Background: a flat centrifugal blower sits on a processor cooler, draws air up through a 50 mm opening and blows it out toward +y. Its housing is wanted, 30,000 a year.

Datum: motor axis, z = 0 at the foot.
- Impeller: 65 mm in diameter, z = 0.8 to 11.7, clockwise from above.
- Motor: hangs from a bearing tube 8.5 mm in diameter, whose end is at z = 14.6 and whose shoulder, 11.5 mm in diameter, is at z = 10. Its driver board, 30.5 mm in diameter, lies on the stator's collar and tops out at 11.4.
- A 0.5 mm steel plate closes the scroll's floor.
- M2.5 x 14 screws at (33.1, 21.5), (12.5, -40.7), (-35.0, -25.0) and (-37.4, 29.2): 5 mm heads, and 4.4 mm washers on the threads that keep them in the housing. Nut spigots, 3.5 mm in diameter, stand 0.9 mm above the foot plane.
- Four wires, 1.3 mm thick, leave side by side at 165°, under a 2.6 mm wide steel clip.
- A label, 33 mm in diameter and 0.2 mm thick, is let into the top over the tube's end.
- Room: x = -42 to 38, height 15.7 mm.
- Air to 65 °C; UL 94 V-0.

Glass-filled PBT, V-0, stays stiff in 65 °C air. The housing is open below and through the outlet, so a two-plate mould makes it: the core draws straight out below, with 1° of draft.

Inside, the scroll's radius grows clockwise from about 34 mm at the tongue to 41 mm before the outlet. The tongue clears the impeller by about 1.5 mm. Walls are about 2.1 mm, but thin to about 1.4 mm on the +x side, where the scroll's inner curve bulges outward, and to about 0.8 mm at the outlet's -x edge, where the inner and outer faces converge. The PBT grade must therefore be listed V-0 down to 0.75 mm. The top is 2.5 mm (2.0 mm in its shallow recesses), which leaves 0.8 mm over the impeller in a height of 15 mm. A 32 mm pocket in the ceiling gives the driver board room, and the motor's tube is bonded in a bore through the boss at its middle.

Four ears take the screws. Their heads sink 3.3 mm, below the top face. From below, 5.2 mm bores clear the nuts' spigots and the retaining washers. A shallow rebate in the foot takes the floor plate.

On top, a channel 5.8 mm wide holds the wires. Two slots beside it take the clip, and a low rib under the wires lets it pinch them.

The model, in CadQuery:

```python
"""Blower housing."""

from math import cos, radians, sin, tan
import cadquery as cq

LENGTH = 108
BLOWER_H, TOP_T, WALL, DRAFT = 15, 2.5, 1.8, 1
SCROLL = [(143, 43), (176, 40.2), (-144, 39.2), (-108, 39.3), (-72, 38.8), (-20, 37.6), (33, 36)]
OUTLET = [(41.5, 42), (88, 38.4), (129, 46.7)]
EARS = [(33, 39.5), (-73, 42.6), (-144.5, 43), (142, 47.5)]
EAR_D, EAR_BLEND, LIP_R, EDGE_R = 7.6, 3, 1.2, 0.3
SINK_D, SINK_H, SCREW_HOLE = 6, 3.3, 3.1
EAR_CORE_D, SEAT_T, INSIDE_R = 5.2, 2, 0.6
RECESS_H, RECESS_R, RECESS_FROM, RECESS_TO, RIB_W = 0.5, 1.8, 20.7, 39.2, 4.6
LABEL_T = 0.2
LABEL_SEAT = 35.5
CHANNEL_ANGLE, CHANNEL_W, CHANNEL_H, CHANNEL_FROM, CHANNEL_LAND = 165, 5.8, 1.7, 10, 1.5
CLIP_AT = 35.2
CLIP_W = 2.6
CLIP_Z = 14.8
CLIP_SLOT, CLIP_POCKET = (3.6, 10.4), (5.6, 12.6)
PINCH = 1.1  # between the clip and a rib under it: grips the wires against a pull
POCKET_D, POCKET_Z, BOSS_D, BOSS_Z, SHOULDER_D = 32, 13.5, 11.5, 10, 13.2
PLATE_T = 0.5
PLATE_LIP = 0.8
CEILING = BLOWER_H - TOP_T
TUBE_D = 8.5
BOND = 0.15  # gaps for epoxy
BOARD_T = 0.8
BOARD_Z = 10.6
WIRE_D = 1.3
COLOURS = ["black", "red", "yellow", "blue"]


def polar(angle, radius):
    return radius * cos(radians(angle)), radius * sin(radians(angle))


EAR_AT = [polar(*ear) for ear in EARS]


def scroll_plan():
    wall, lip = [polar(*place) for place in SCROLL], [polar(*place) for place in OUTLET]
    plan = cq.Workplane("XY").moveTo(*wall[0])
    for k in range(0, len(wall) - 1, 2):
        plan = plan.threePointArc(wall[k + 1], wall[k + 2])
    return plan.lineTo(*lip[0]).threePointArc(lip[1], lip[2]).close()


def plate_plan(inset):
    return scroll_plan().offset2D(-inset - LIP_R, "intersection").offset2D(LIP_R)


def room_outline():
    """The plan of the room, with the tongue rounded between the spiral and the outlet."""
    wall = [cq.Vector(*polar(angle, radius - WALL)) for angle, radius in SCROLL]
    mouth = [
        cq.Vector(*polar(*place)) + cq.Vector(side * WALL, 2 * WALL)
        for place, side in zip(OUTLET, (-1, 0, 1))
    ]
    spiral = cq.Edge.makeSpline(wall)
    along = (mouth[0] - wall[-1]).normalized()
    across = cq.Vector(along.y, -along.x)

    # the tongue's arc touches the spiral where its centre is WALL from the outlet's side too
    low, high = spiral.paramAt(0.95), spiral.paramAt(1)
    for _ in range(60):
        touch = (low + high) / 2
        start = spiral.positionAt(touch, mode="parameter")
        tangent = spiral.tangentAt(touch, mode="parameter")
        centre = start + cq.Vector(tangent.y, -tangent.x) * WALL
        if (centre - wall[-1]).dot(across) > WALL:
            low = touch
        else:
            high = touch
    end = centre - across * WALL

    return cq.Wire.assembleEdges([
        spiral.trim(spiral.paramAt(0), touch),
        cq.Edge.makeTangentArc(start, tangent, end),
        cq.Edge.makeLine(end, mouth[0]),
        cq.Edge.makeThreePointArc(*mouth),
        cq.Edge.makeLine(mouth[-1], wall[0]),
    ])


def scroll_room():
    """The inside of the housing, open below and through the outlet. It widens clockwise from the tongue."""
    corners = cq.selectors.BoxSelector((-LENGTH, 22, -1), (LENGTH, LENGTH, 1))
    plan = cq.Sketch().face(room_outline()).vertices(corners).fillet(WALL).reset()
    room = (
        cq.Workplane("XY")
        .placeSketch(plan)
        .extrude(CEILING, taper=DRAFT)
        .faces(">Z").edges().fillet(INSIDE_R)
    )
    room = (
        room.union(cq.Workplane("XY").circle(POCKET_D / 2).extrude(POCKET_Z))
        .faces(">Z").edges().fillet(INSIDE_R)
    )
    cores = (
        cq.Workplane("XY")
        .pushPoints(EAR_AT)
        .circle(EAR_CORE_D / 2)
        .extrude(BLOWER_H - SINK_H - SEAT_T, taper=DRAFT)
    )
    return room.union(cores).union(plate_plan(PLATE_LIP).extrude(PLATE_T))


def recesses():
    # drawn RECESS_R too small all round, then grown by it: rounds the corners
    ring = (
        cq.Workplane("XY")
        .circle(RECESS_TO - RECESS_R)
        .circle(RECESS_FROM + RECESS_R)
        .extrude(-RECESS_H)
    )
    plan = scroll_plan().offset2D(-RIB_W - RECESS_R, "intersection").extrude(-RECESS_H).intersect(ring)
    for k in range(3):
        rib = cq.Workplane("XY").box(LENGTH, RIB_W + 2 * RECESS_R, 4 * RECESS_H)
        plan = plan.cut(rib.rotate((0, 0, 0), (0, 0, 1), CHANNEL_ANGLE + 60 * k))
    land = CHANNEL_LAND + RECESS_R
    channel = cq.Workplane("XY").box(2 * CLIP_AT, CHANNEL_W + 2 * land, 4 * RECESS_H)
    pocket = (
        cq.Workplane("XY")
        .box(CLIP_POCKET[0] + 2 * land, CLIP_POCKET[1] + 2 * land, 4 * RECESS_H)
        .edges("|Z").fillet(land)
    )
    for tool in (channel, pocket):
        plan = plan.cut(tool.translate((CLIP_AT, 0, 0)).rotate((0, 0, 0), (0, 0, 1), CHANNEL_ANGLE))
    plan = (
        plan.faces(">Z").wires().toPending()
        .offset2D(RECESS_R)
        .extrude(-RECESS_H, combine=False)
    )

    # round end beside the rib at the tongue
    tip, side = 29.331, -RIB_W / 2
    tongue_end = (
        cq.Workplane("XY")
        .transformed(rotate=(0, 0, CHANNEL_ANGLE - 120))
        .moveTo(tip - 4, side)
        .lineTo(tip, side)
        .threePointArc((tip + RECESS_R, side - RECESS_R), (tip, side - 2 * RECESS_R))
        .lineTo(tip - 4, side - 2 * RECESS_R)
        .close()
        .extrude(-RECESS_H)
    )

    # bulge out to RECESS_TO where the scroll meets the outlet
    start, end = 139.6525, 144.0195
    middle, inner = (start + end) / 2, RECESS_TO - 2 * RECESS_R
    bulge = (
        cq.Workplane("XY")
        .moveTo(*polar(start, RECESS_TO))
        .threePointArc(polar(middle, RECESS_TO), polar(end, RECESS_TO))
        .tangentArcPoint(polar(end, inner), relative=False)
        .threePointArc(polar(middle, inner), polar(start, inner))
        .tangentArcPoint(polar(start, RECESS_TO), relative=False)
        .close()
        .extrude(-RECESS_H)
    )
    return plan.union(tongue_end).union(bulge).translate((0, 0, BLOWER_H))


top = cq.Workplane("XY", origin=(0, 0, BLOWER_H))
along_channel = top.transformed(rotate=(0, 0, CHANNEL_ANGLE))

plan = scroll_plan().extrude(-1)
for angle, radius in EARS:
    ear = cq.Workplane("XY").moveTo(*polar(angle, radius - EAR_D / 2)).slot2D(2 * EAR_D, EAR_D, angle)
    plan = plan.union(ear.extrude(-1))
housing = (
    plan.faces(">Z").wires().toPending()
    .offset2D(EAR_BLEND)  # out and in again: blends the ears, and rounds the outlet's corners
    .offset2D(-EAR_BLEND - LIP_R)
    .offset2D(LIP_R + BLOWER_H * tan(radians(DRAFT)))
    .extrude(BLOWER_H, combine=False, taper=DRAFT)
    .faces(">Z").edges().fillet(EDGE_R)
    .cut(scroll_room())
)

boss = cq.Solid.makeCone(BOSS_D / 2 - 0.1, BOSS_D / 2, POCKET_Z - BOSS_Z, cq.Vector(0, 0, BOSS_Z))
# the board is bedded in epoxy between this shoulder and the stator's collar
shoulder = (
    cq.Workplane("XY", origin=(0, 0, POCKET_Z))
    .circle(SHOULDER_D / 2)
    .extrude(-(POCKET_Z - BOARD_Z - BOARD_T - BOND))
)
housing = (
    housing.union(boss)
    .union(shoulder)
    .copyWorkplane(top)
    .pushPoints([(0, 0)])
    .cboreHole(TUBE_D + BOND, LABEL_SEAT, LABEL_T)
)

for x, y in EAR_AT:
    sink = cq.Solid.makeCone(SINK_D / 2 - 0.1, SINK_D / 2, SINK_H, cq.Vector(x, y, BLOWER_H - SINK_H))
    housing = housing.cut(sink)
housing = housing.copyWorkplane(top).pushPoints(EAR_AT).hole(SCREW_HOLE)

clip_pocket = (
    along_channel.moveTo(CLIP_AT, 0)
    .rect(*CLIP_POCKET)
    .extrude(-RECESS_H)
    .edges("|Z").fillet(0.6)
)
channel = (
    along_channel.moveTo(CHANNEL_FROM + CLIP_AT / 2, 0)
    .rect(CLIP_AT, CHANNEL_W)
    .extrude(-CHANNEL_H)
)
pinch_rib = (
    along_channel.workplane(offset=-CHANNEL_H)
    .moveTo(CLIP_AT, 0)
    .rect(CLIP_W, len(COLOURS) * WIRE_D)
    .extrude(CLIP_Z - PINCH - BLOWER_H + CHANNEL_H)
)
clip_slots = (
    along_channel.moveTo(CLIP_AT, 0)
    .rect(*CLIP_SLOT)
    .extrude(-TOP_T)
    .cut(along_channel.moveTo(CLIP_AT, 0).rect(CLIP_SLOT[0], CHANNEL_W).extrude(-TOP_T))
)
housing = housing.cut(recesses()).cut(clip_pocket).cut(channel).union(pinch_rib).cut(clip_slots)

result = housing
```
